A toy robot's head has to be carried in front of its upright roof panel. Take the roof's two boss faces as the datum plane and the line through their screw holes as zero height. The holes take 2.6 mm screws, driven from the front, 16.5 mm either side of the middle.

The head is two half shells that close on each other 16.5 mm in front of the datum plane. One screw from back to front, 8.5 mm high, joins them; their inner bosses leave a gap from 15.5 to 18.5 mm in front. The head's underside is 4.5 mm below zero, with an opening 9.4 mm wide, from 15.3 to 22.7 mm in front.

Walls either side stand 44 mm apart, and moving parts pass 8.7 mm below zero. Children pick up the whole toy, 10 N, by its head. The area is in view. One per toy, 100,000 a year.

The head's own screw can do the holding if something fills the gap between its bosses. So a tongue about 3 mm thick, with a 2.8 mm hole, stands up into the head and is clamped as the halves close.

Below it a neck block of 9 x 7.1 mm fits the head's opening with 0.1 to 0.3 mm of play on each side, so the head leans on the block only once the tongue has bent through this play. A 10 N pull forward, 25 mm above the deck, may not bend it so far, so the tongue's root, 8.5 x 3.18 mm, has to take the whole 10 x 19.4 = 194 N mm. That is about 13.5 MPa, and ABS yields near 40. The same pull puts about 4 MPa in the neck, which is cored from below to keep its walls even.

The deck is a 2.2 mm ABS plate, 41 mm wide at the roof and tapering forward. Its underside, 8.3 mm below zero, clears the moving parts by only 0.4 mm, so it can't be thickened downward. Two lugs, 2.6 mm thick, lie on the roof's bosses, and a gusset beside each stiffens the corner. Two round studs beside the neck are for looks. One slide forms all three screw holes, as they run the same way.

CAD program (build123d, mm):

```python
"""Neck deck, drawn in its place in the robot: x runs across, z up, and the front is toward -y.

The datum plane on the roof's bosses is y = -10.5, and zero height is z = 255.5.
"""

import math
from build123d import *

DRAFT = 1.0
SCREW_CLEAR = 2.8


def polar(origin, radius, degrees):
    return origin[0] + radius * math.cos(math.radians(degrees)), origin[1] + radius * math.sin(math.radians(degrees))


def plane(axis, at):
    """Sketches lie in (y, z) across x, in (x, z) across y, and in (x, y) across z."""
    return {"x": Plane.YZ.offset(at), "y": Plane.XZ.offset(-at), "z": Plane.XY.offset(at)}[axis]


def unit(axis):
    return Vector(*(float(axis == name) for name in "xyz"))


def poly(points, radius=0):
    """A polygon; a third number in a point is that corner's own radius."""
    area = sum(a[0] * b[1] - b[0] * a[1] for a, b in zip(points, [*points[1:], points[0]]))
    points = points if area > 0 else points[::-1]
    edges, ends = [], []
    for before, here, after in zip([points[-1], *points], points, [*points[1:], points[0]]):
        r, at = here[2] if len(here) > 2 else radius, Vector(*here[:2])
        back, on = (Vector(*before[:2]) - at).normalized(), (Vector(*after[:2]) - at).normalized()
        half = math.radians(back.get_angle(on)) / 2
        if r and half < 1.55:
            a, b = at + back * (r / math.tan(half)), at + on * (r / math.tan(half))
            edges.append(Edge.make_three_point_arc(a, at + (back + on).normalized() * (r / math.sin(half) - r), b))
            ends.append((a, b))
        else:
            ends.append((at, at))
    edges += [Edge.make_line(a[1], b[0]) for a, b in zip(ends, [*ends[1:], ends[0]]) if (a[1] - b[0]).length > 1e-6]
    face = Face(Wire(edges))
    return face if face.normal_at().Z > 0 else -face


def both_sides(half):
    """The points of one half of an outline, and their mirror image."""
    return [*half, *((-p[0], *p[1:]) for p in half[::-1] if p[0])]


def rect(u0, u1, v0, v1, radius=0):
    return poly([(u0, v0), (u1, v0), (u1, v1), (u0, v1)], radius)


def disc(centre, d):
    return Face(Wire.make_circle(d / 2, Plane((*centre, 0))))


def arch(centre, d, foot, lean=1.5):
    """A round-topped lug or slot from its foot's level, widening toward the foot."""
    way = math.copysign(1, centre[1] - foot)
    a, b = polar(centre, d / 2, way * lean), polar(centre, d / 2, 180 - way * lean)
    spread = abs(a[1] - foot) * math.tan(math.radians(lean))
    feet = (b[0] - spread, foot), (a[0] + spread, foot)
    face = Face(Wire([Edge.make_three_point_arc(a, polar(centre, d / 2, way * 90), b), Edge.make_line(b, feet[0]), Edge.make_line(*feet), Edge.make_line(feet[1], a)]))
    return face if face.normal_at().Z > 0 else -face


def prism(axis, outline, start, end, draft=DRAFT):
    """An outline drawn out along an axis; it narrows from start to end by the draft."""
    base = plane(axis, start)
    solid = Solid.extrude(base * outline.face(), unit(axis) * (end - start))
    if draft:
        way = unit(axis) * math.copysign(1, end - start)
        walls = [f for f in solid.faces() if abs(f.normal_at().dot(way)) < 0.5]
        solid = solid.draft(walls, Plane(base.origin, z_dir=way), draft)
    return solid


def pad(axis, outlines, start, end, draft=DRAFT, mode=Mode.ADD):
    add([prism(axis, o, start, end, draft) for o in (outlines if isinstance(outlines, list) else [outlines])], mode=mode)


def pocket(axis, outlines, mouth, floor, draft=DRAFT):
    pad(axis, outlines, mouth, floor, draft, Mode.SUBTRACT)


def posts(axis, places, d, start, end, draft=DRAFT):
    pad(axis, [disc(p, d) for p in places], start, end, draft)


def holes(axis, places, d, mouth, floor, draft=0):
    pocket(axis, [disc(p, d) for p in places], mouth, floor, draft)


def lug(across, side_view, a, b, axis, root, tip, draft=0.6):
    """A web between a and b across one axis; it thins along the pull axis, from root to tip."""
    span = (min(a, b), max(a, b))
    section = rect(*span, -400, 400) if "xyz".replace(axis, "")[0] == across else rect(-400, 400, *span)
    return prism(across, side_view, span[0] - 1, span[1] + 1, 0) & prism(axis, section, root, tip, draft)


def pairs(*places):
    return [(side * u, v) for u, v in places for side in (1, -1)]


def left_and_right(*shapes):
    return [s for shape in shapes for s in (shape, shape.mirror(Plane.YZ))]


HEAD_SPLIT = -27
DECK_Z, DECK_SCREW, DECK_SEAT, DECK_LUG = 247.2, (16.5, 255.5), -10.5, 2.6  # the deck that carries the head
HEAD_SCREW = (0, 264)

top = DECK_Z + 2.2
plan = poly(both_sides([(12.5, -43, 4), (18.5, -30, 10), (20.5, DECK_SEAT + 0.05)]))
with BuildPart() as deck:
    pad("z", plan, DECK_Z, top)
    add(left_and_right(lug("y", arch(DECK_SCREW, 6.6, top, 3), DECK_SEAT - DECK_LUG - 0.08, DECK_SEAT, "z", top, DECK_SCREW[1] + 4),
                       lug("x", poly([(DECK_SEAT - 0.1, top), (DECK_SEAT - 0.2, 256), (DECK_SEAT - DECK_LUG, 256), (HEAD_SPLIT - 1.5, top + 1), (HEAD_SPLIT - 1.5, top)]), 11.8, 13.7, "z", top, 257)))
    holes("y", pairs(DECK_SCREW), SCREW_CLEAR, DECK_SEAT + 1, DECK_SEAT - DECK_LUG - 1)
    # neck, and the tongue that the head's halves clamp
    pad("z", rect(-4.5, 4.5, HEAD_SPLIT - 6, HEAD_SPLIT + 1.1), top, 255)
    posts("z", pairs((12.2, HEAD_SPLIT - 3)), 4, top, 256.6, 3)  # neck pistons
    pocket("z", rect(-2.7, 2.7, HEAD_SPLIT - 4.2, HEAD_SPLIT - 0.7), DECK_Z, 253.2)
    add(lug("y", arch(HEAD_SCREW, 8, 255), HEAD_SPLIT - 2.1, HEAD_SPLIT + 1.08, "z", 255, 269, 0.55))
    holes("y", [HEAD_SCREW], SCREW_CLEAR, HEAD_SPLIT + 2, HEAD_SPLIT - 3)

result = deck.part
```
